An enclosed wet bench stands on a base frame with three like members running from front to back. Please design that member. Sizes are in mm from the cabinet's front, its left face and the room's floor.

- The outer faces of the two outer members lie 18 inside the cabinet's sides; the third lies in the middle, at 900.
- Plates close the members' ends 18 and 1632 behind the front.
- The sump's supports rest on top, at 110. Foot plates are joined underneath, at 50. The feet stand 120 and 1530 behind the front.
- Cross tubes of S235, 40 wide and 60 high, butt against the sides at 38, 410, 790, 1340 and 1612.

Dry, the bench may weigh 650 kg, and its liquids add 156 kg. The middle member takes half of that, about 4 kN spread along it. Spilt water and acid fumes can reach the frame. We need 36 a year.

Half the filled bench rests on one member between feet 1410 apart, so bending decides the section.

- **Section:** box tube 40 x 60 with a 2 mm wall, standing on edge. It fills the height between foot plates and sump supports, and matches the cross tubes that butt against it.
- **Stress:** 4000 N x 1410 / 8 = 705 000 N mm. Over a section modulus of about 6150 mm³ that is 115 N/mm², half of what S235 yields at.
- **Material:** S235, like the cross tubes, so the frame welds without special filler.
- **Length:** 1614, sawn square, so that the end plates lie flat on both ends and can be welded all round. On the outer members that alone doesn't seal the tube: M6 threads for the skirt's screws go through the end plates into its bare inside. Plug them for washing and coating, and set the screws in sealant, to keep water and fumes out.
- **Finish:** powder coat, 80 µm, put on after the frame is welded. Coated earlier, the tube would lose its cover at every seam.

The tube has no holes of its own, so all three are the same piece.

The model, in build123d:

```python
"""Long tube. It runs forward along z from the middle of its rear end, 1632 behind the front and 80 above the floor; x is its width and y its height."""

from build123d import *

DEPTH = 1650
WALL = 10
TUBE_W = 40
TUBE_H = 60
TUBE_WALL = 2
CORNER_T = 8
FRAME_IN = WALL + CORNER_T + TUBE_W / 2
CUT = Mode.SUBTRACT


def window(at, size, r=0, grow=0, mode=CUT):
    """A rectangle about a middle, grown all round, in the open sketch."""
    with Locations(at):
        if r:
            RectangleRounded(size[0] + 2 * grow, size[1] + 2 * grow, r, mode=mode)
        else:
            Rectangle(size[0] + 2 * grow, size[1] + 2 * grow, mode=mode)


length = DEPTH - 2 * FRAME_IN + TUBE_W
wall = TUBE_WALL

with BuildPart() as p:
    with BuildSketch():
        RectangleRounded(TUBE_W, TUBE_H, 2 * wall)
        window((0, 0), (TUBE_W, TUBE_H), wall, -wall)
    extrude(amount=length)

result = p.part
```
